The robot's hands lie palm up under its tray and hide the joint between arm and tray frame. Each hand is two halves, closed round the arm's tube. This half is the left hand's palm; turned over, it is the back of the right hand. Datum: the wrist, on the tube's axis, measured toward the fingers.

- The tube is 25.4 mm across and ends at 112 mm.
- On the palm side, posts of 16 mm diameter stand on the tube at 45 and 100 mm. On the back, M6 nuts sit at the same places and need a socket spanner.
- Two cables, 3 and 4 mm, leave the right hand's palm near the wrist, before 32 mm. Both halves get the same openings.
- The wrist slips into a forearm cuff of 44 mm bore.
- The tray frame lies 25 mm above the axis.

The tube takes all load. 600 a year.

Fingers of 14 mm diameter and a thumb are too deep and narrow to form from sheet, and the shell must also locate itself on the tube. Injection moulding in white ABS does both, and 600 a year of one piece is enough to justify a small mould.

The half is split on the tube's axis, so it leaves the mould without undercuts. The wall is 2.5 mm. Two ribs, at 32 and 80 mm, seat on the tube with 0.05 mm clearance. They start 1.5 mm thick at the split and widen by 0.6 degrees a side, to 1.9 mm at the top of the hollow, for release.

The two 17 mm holes clear the posts on one hand and admit a socket to the nuts on the other, so one moulding serves both places. A slot of 10 × 26 mm, from 4 to 30 mm, matches the one in the right hand's palm, which lets the cables out. The hand reaches 192 mm past the wrist and at most about 22.6 mm above the axis, below the frame.

CAD program (build123d, mm):

```python
"""Hand shell A. The palm of the left (1) or right (-1) hand; turned over, it is the back of the other."""

import functools
from build123d import *

Z = Vector(0, 0, 1)
LOW = (Align.CENTER, Align.CENTER, Align.MIN)
WRIST_R = 25
HAND_ROWS = [(-8, 43, 42), (4, 44, 43), (28, 53, 45), (60, 67, 44), (100, 72, 39), (124, 72, 32), (140, 70, 22), (146, 68, 17)]  # along, width, height
FINGERS, FINGER_R, FINGER_ROOT = [(-24, 182), (-8, 192), (8, 188), (24, 174)], 7, 120  # across, tip
THUMB, THUMB_R = ((-14, -38), (-48, -92)), 9.5
HAND_WALL, HAND_BOLTS, HAND_RIBS, HAND_HOLE, HAND_CABLE_SLOT = 2.5, (45, 100), (32, 80), 17, (10, 26)
TUBE_D = 25.4


@functools.cache
def hand_body(depth):
    """The whole hand, about the wrist; its thumb is toward -x."""
    digits = [((x, -FINGER_ROOT), (x, FINGER_R - tip), FINGER_R) for x, tip in FINGERS] + [(*THUMB, THUMB_R)]
    with BuildPart() as body:
        for along, width, height in HAND_ROWS:
            with BuildSketch(Plane.XZ.offset(min(along, HAND_ROWS[-1][0] - depth))):
                Ellipse(height / 2 - depth, width / 2 - depth, rotation=90)
        loft()
        for root, tip, r in digits:
            root, tip = Vector(root), Vector(tip)
            with BuildSketch(Plane((root + tip) / 2, x_dir=tip - root, z_dir=(tip - root).cross(-Z))):
                SlotCenterToCenter((tip - root).length, 2 * (r - depth))
                split(bisect_by=Plane.XZ)
            revolve(axis=Axis(root, tip - root))
    return body.part


def hand_room():
    """The hollow of the hand, less the ribs that seat on the tube."""
    with BuildPart() as room:
        add(hand_body(HAND_WALL))
        with BuildSketch(Plane.YZ), Locations(*((-y, -1) for y in HAND_RIBS)):
            Trapezoid(2, WRIST_R, 90 + 0.6, align=(Align.CENTER, Align.MIN))
        extrude(amount=50, both=True, mode=Mode.SUBTRACT)
        with Locations(Plane.XZ):
            Cylinder(TUBE_D / 2 + 0.05, HAND_RIBS[1] + 5, align=LOW)
    return room.part


def hand_holes():
    """For the posts and the nuts, and for the tray's cables."""
    with BuildPart() as pins:
        with BuildSketch():
            with Locations(*((0, -y) for y in HAND_BOLTS)):
                Circle(HAND_HOLE / 2)
            with Locations((0, -4 - HAND_CABLE_SLOT[1] / 2)):
                SlotOverall(*HAND_CABLE_SLOT[::-1], rotation=90)
        extrude(amount=WRIST_R + 2)
    return pins.part


s = 1

with BuildPart() as shell:
    add(hand_body(0))
    split(bisect_by=Plane.XY)
    add([hand_room(), hand_holes()], mode=Mode.SUBTRACT)
    if s > 0:
        mirror(about=Plane.YZ, mode=Mode.REPLACE)

result = shell.part
```
